The wrist of a prosthetic arm is turned by hand and locked. This part turns with the hand and bears it in a fixed housing. x runs from the hand's seam toward the elbow; angles run from the back of the hand toward the thumb.

- Hand: a spigot 49.6 mm across, with three 36° wide tabs reaching x = 10.5 at 56°, 176° and 296°. Each has a radial M2.5 thread at x = 7. Keyways 5.3 mm wide lie at ±90°. At 0° a notch 12.8 mm wide, open toward the elbow from x = 2.6, leaves room for the walls of the button's slot.
- Also from the hand: a plug on the axis, whose body ends at x = 8.5 and whose pins enter the electrical socket. Its circuit board, 11.2 mm wide, ends at x = 6.7, and its soldered pins stand up to 5.3 mm off the axis toward the back of the hand. The outermost motor's encoder magnet, 7.6 mm across, ends at x = 0.5, 21 mm off the axis at 258°.
- Housing: face at x = 12.5, bore 32.3 mm from x = 18.3 to 22.4. A retaining plate 3.4 mm thick goes on behind it, with four thread-forming screws 2.5 × 10 mm on a 27 mm circle, at 45° to the button.
- Lock button at 0°: 8.4 mm wide from x = 4.8, 13.4 mm wide behind x = 12.5, pushed inward 2 mm against a 4 mm spring.
- Electrical socket on the axis: 5.1 × 10.2 mm, x = 9.1 to 17.6, with wires leaving behind.
- Outside: in line with a hand 56 × 62 mm at the seam, and round, 56 mm, at the housing.
- Load: 6 N m bending, 2.2 N m twist, 80 N pull along the arm.
- 200 a year.

Pockets, keys, a button slot and a connector seat meet in one small body. Sintered PA12 makes them together without tooling. The ring stands on its axis in the build, which keeps the journal round.

The hand's spigot enters a 49.9 mm bore, 7 mm deep. Two 5 mm keys set the hand's angle and help the three countersunk screws with the twist. Deeper pockets receive the tabs.

Behind the bore a floor 5.3 mm thick carries the bending into a journal of 32 mm outside and 22 mm inside, with a 1.5 mm fillet at its root. Under the tab pockets only 1.5 mm of floor remains.

The journal ends at x = 22.5, 0.1 mm past the housing. The retaining plate can therefore be screwed tight on four points without clamping the housing. The button slides in a slot with 0.25 mm of play each side, and its spring sits in a 4.6 mm bore. The connector lies on the axis, where turning moves its wires least.

CAD program (FreeCAD, mm):

```python
"""Wrist ring."""

import math
import FreeCAD as App
import Part
from FreeCAD import Vector

MOTOR_Z = (18.5, 5.5, -7.5, -20.5)
MOTOR_Y = -4.5
MOTOR_FACE = -29.5
MOTOR_BACK = 30
ENCODER_BOARD = 26
ENCODER_ROOM = (9.8, 2)
CONTACT_PITCH = 2.54
CONNECTOR_FACE = 9.1
CONNECTOR_LENGTH = 8.5
WRIST_D = 56
RING_LENGTH = 12.3
RING = [(0, -28, 28, -30.7, 30.7, 2), (6, -28, 28, -29, 29, 2), (RING_LENGTH, -28, 28, -28, 28, 2)]
SPIGOT_D, SPIGOT_BORE, SPIGOT_LENGTH, KEY_WIDTH, HAND_SCREW_X, HAND_SCREW_ANGLES = 49.6, 39, 10.5, 5, 7, (56, 176, 296)
RING_FLOOR = 7
TAB_ANGLE = 36
HAND_SCREW_D = 2.5
JOURNAL_OUT = 32
JOURNAL_IN = 22
JOURNAL_END = 22.5
JOURNAL_FILLET = 1.5
RETAINER_THICK = 3.4
RETAINER_SCREW_R = 13.5
LOCK_HALF = 6.7
RELEASE_X = 4.8
RELEASE_HALF = 4.2
RELEASE_SPRING = (9, 19.5)


def polar(radius, angle):
    return radius * math.cos(math.radians(angle)), radius * math.sin(math.radians(angle))


def frame(origin, x, z):
    """The place at origin with the given x and z directions."""
    return App.Placement(origin, App.Rotation(x, z.cross(x), z, "ZXY"))


def slab(x, y, z):
    """A box between the given limits."""
    return Part.makeBox(*(abs(b - a) for a, b in (x, y, z)), Vector(min(x), min(y), min(z)))


def rod(d, z0, z1, place):
    """A cylinder along the z of the place."""
    return Part.makeCylinder(d / 2, z1 - z0, Vector(0, 0, z0)).transformed(place.toMatrix())


def turned(outline, place):
    """An outline of (radius, z), revolved about the z of the place."""
    points = [Vector(r, 0, z) for r, z in outline]
    face = Part.Face(Part.makePolygon(points + points[:1]))
    return face.revolve(Vector(0, 0, 0), Vector(0, 0, 1), 360).transformed(place.toMatrix())


def countersink(d, depth, place, over=2):
    """The clearance hole and 90 degree seat of a countersunk screw whose head lies at the place."""
    head, hole = 0.95 * d, d / 2 + 0.15
    return turned([(0, over), (head + 0.1, over), (head + 0.1, -0.1), (hole, hole - head - 0.2), (hole, -depth), (0, -depth)], place)


def between(rows, x):
    """The row at x, on smooth curves that pass through all rows and never overshoot them."""
    k = max([i for i in range(len(rows) - 1) if rows[i][0] <= x], default=0)
    rate = lambda i: [(v - u) / (rows[i + 1][0] - rows[i][0]) for u, v in zip(rows[i], rows[i + 1])]
    slope = lambda i: [2 * p * q / (p + q) if p * q > 0 else 0 for p, q in zip(rate(max(i - 1, 0)), rate(min(i, len(rows) - 2)))]
    h = rows[k + 1][0] - rows[k][0]
    t = (x - rows[k][0]) / h
    return [(1 + 2 * t) * (1 - t) ** 2 * a + t * (1 - t) ** 2 * h * p + t * t * (3 - 2 * t) * b + t * t * (t - 1) * h * q
            for a, b, p, q in zip(rows[k], rows[k + 1], slope(k), slope(k + 1))][1:]


def spread(a, b, count):
    return [a + (b - a) * i / (count - 1) for i in range(count)]


def skin(rows, count=16):
    """A smooth solid along x through the rows."""
    run = [0]
    for a, b in zip(rows, rows[1:]):
        run.append(run[-1] + math.hypot(b[0] - a[0], max(abs(v - u) for u, v in zip(a[1:5], b[1:5]))))
    table, wires = [(s, *row) for s, row in zip(run, rows)], []
    for s in spread(0, run[-1], count):
        x, y0, y1, z0, z1, n = between(table, s)
        points = []
        for k in range(24):
            c, d = polar(1, 15 * k - 90)
            r = (abs(c) ** n + abs(d) ** n) ** (-1 / n)
            points.append(Vector(x, (y0 + y1 + (y1 - y0) * r * c) / 2, (z0 + z1 + (z1 - z0) * r * d) / 2))
        curve = Part.BSplineCurve()
        curve.interpolate(Points=points, PeriodicFlag=True, Parameters=[float(k) for k in range(25)])
        wires.append(Part.Wire([curve.toShape()]))
    return Part.makeLoft(wires, True, False, False, 8)


AXIAL = frame(Vector(0, 0, 0), Vector(0, 1, 0), Vector(1, 0, 0))  # z along the wrist axis, x toward the back of the hand
CROSS = App.Rotation(Vector(1, 0, 0), -90)  # z along y
MOTORS = [frame(Vector(MOTOR_FACE, MOTOR_Y, z), Vector(0, 0, 1), Vector(-1, 0, 0)) for z in MOTOR_Z]


def radial(x, radius, angle):
    """A place on the wrist that looks outward; the angle counts from the back of the hand toward the thumb."""
    return frame(Vector(x, *polar(radius, angle)), Vector(1, 0, 0), Vector(0, *polar(1, angle)))


SIDES = (-1, 1)
RELEASE_AXIS = App.Placement(Vector((RELEASE_X + RING_LENGTH) / 2, 0, 0), CROSS)
HAND_HEADS = [radial(HAND_SCREW_X, WRIST_D / 2 - 0.1, angle) for angle in HAND_SCREW_ANGLES]
RETAINER_HEADS = [AXIAL * App.Placement(Vector(*polar(RETAINER_SCREW_R, 45 + 90 * k), JOURNAL_END + RETAINER_THICK), App.Rotation()) for k in range(4)]


def sector(x, inner, outer, start, end):
    a, b, c = [Vector(x, *polar(outer, angle)) for angle in spread(start, end, 3)]
    d, e, f = [Vector(x, *polar(inner, angle)) for angle in spread(end, start, 3)]
    edges = [Part.Arc(a, b, c), Part.LineSegment(c, d), Part.Arc(d, e, f), Part.LineSegment(f, a)]
    return Part.Face(Part.Wire([edge.toShape() for edge in edges]))


floor, bore = RING_FLOOR, SPIGOT_D / 2 + 0.15
ring = skin(RING, count=4)
ring = ring.cut(turned([(0, -1), (bore + 0.5, -1), (bore + 0.5, 0), (bore, 0.5), (bore, floor), (0, floor)], AXIAL))
ring = ring.fuse(turned([(JOURNAL_IN / 2, RING_LENGTH), (JOURNAL_OUT / 2, RING_LENGTH), (JOURNAL_OUT / 2, JOURNAL_END - 0.4), (JOURNAL_OUT / 2 - 0.4, JOURNAL_END), (JOURNAL_IN / 2, JOURNAL_END)], AXIAL))
ring = ring.makeFillet(JOURNAL_FILLET, [e for e in ring.Edges if isinstance(e.Curve, Part.Circle) and abs(e.CenterOfMass.x - RING_LENGTH) < 0.1])

# pockets for the spigot's tabs
for angle in HAND_SCREW_ANGLES:
    pocket = sector(floor, SPIGOT_BORE / 2 - 0.3, bore, angle - TAB_ANGLE / 2 - 1, angle + TAB_ANGLE / 2 + 1)
    ring = ring.cut(pocket.extrude(Vector(SPIGOT_LENGTH + 0.3 - floor, 0, 0)))

for side in SIDES:  # keys
    ring = ring.fuse(slab((4, floor), (-KEY_WIDTH / 2, KEY_WIDTH / 2), (side * SPIGOT_BORE / 2, side * (bore + 1))))
ring = ring.fuse(slab((RELEASE_X - 1.8, floor), (0, bore + 1), (-RELEASE_HALF - 1.8, RELEASE_HALF + 1.8)))
ring = ring.fuse(slab((CONNECTOR_FACE + 1, CONNECTOR_FACE + CONNECTOR_LENGTH + 1.2), (-CONTACT_PITCH - 1.6, CONTACT_PITCH + 1.6), (-2 * CONTACT_PITCH - 1.6, 2 * CONTACT_PITCH + 1.6)))

ring = ring.cut(slab((0, CONNECTOR_FACE + 1), (-3.6, 6), (-6.3, 6.3)))
ring = ring.cut(slab((0, CONNECTOR_FACE + CONNECTOR_LENGTH), (-CONTACT_PITCH - 0.15, CONTACT_PITCH + 0.15), (-2 * CONTACT_PITCH - 0.15, 2 * CONTACT_PITCH + 0.15)))
ring = ring.cut(slab((0, JOURNAL_END), (-2.1, 2.1), (-4.6, 4.6)))
ring = ring.cut(slab((RELEASE_X - 0.25, RING_LENGTH + 1), (JOURNAL_OUT / 2 + 0.05, 40), (-RELEASE_HALF - 0.25, RELEASE_HALF + 0.25)))
ring = ring.cut(slab((RING_LENGTH, JOURNAL_END), (JOURNAL_OUT / 2 + 0.05, 40), (-LOCK_HALF - 0.3, LOCK_HALF + 0.3)))
ring = ring.cut(rod(4.6, RELEASE_SPRING[0], 20, RELEASE_AXIS))
for place in RETAINER_HEADS:
    ring = ring.cut(rod(2, -11, 0, place))
ring = ring.cut(rod(ENCODER_ROOM[0] + 0.4, -MOTOR_BACK - ENCODER_ROOM[1], -ENCODER_BOARD, MOTORS[3]))  # clears the outermost encoder's magnet
for place in HAND_HEADS:
    ring = ring.cut(countersink(HAND_SCREW_D, 4, place))

result = ring
Part.show(result)
```
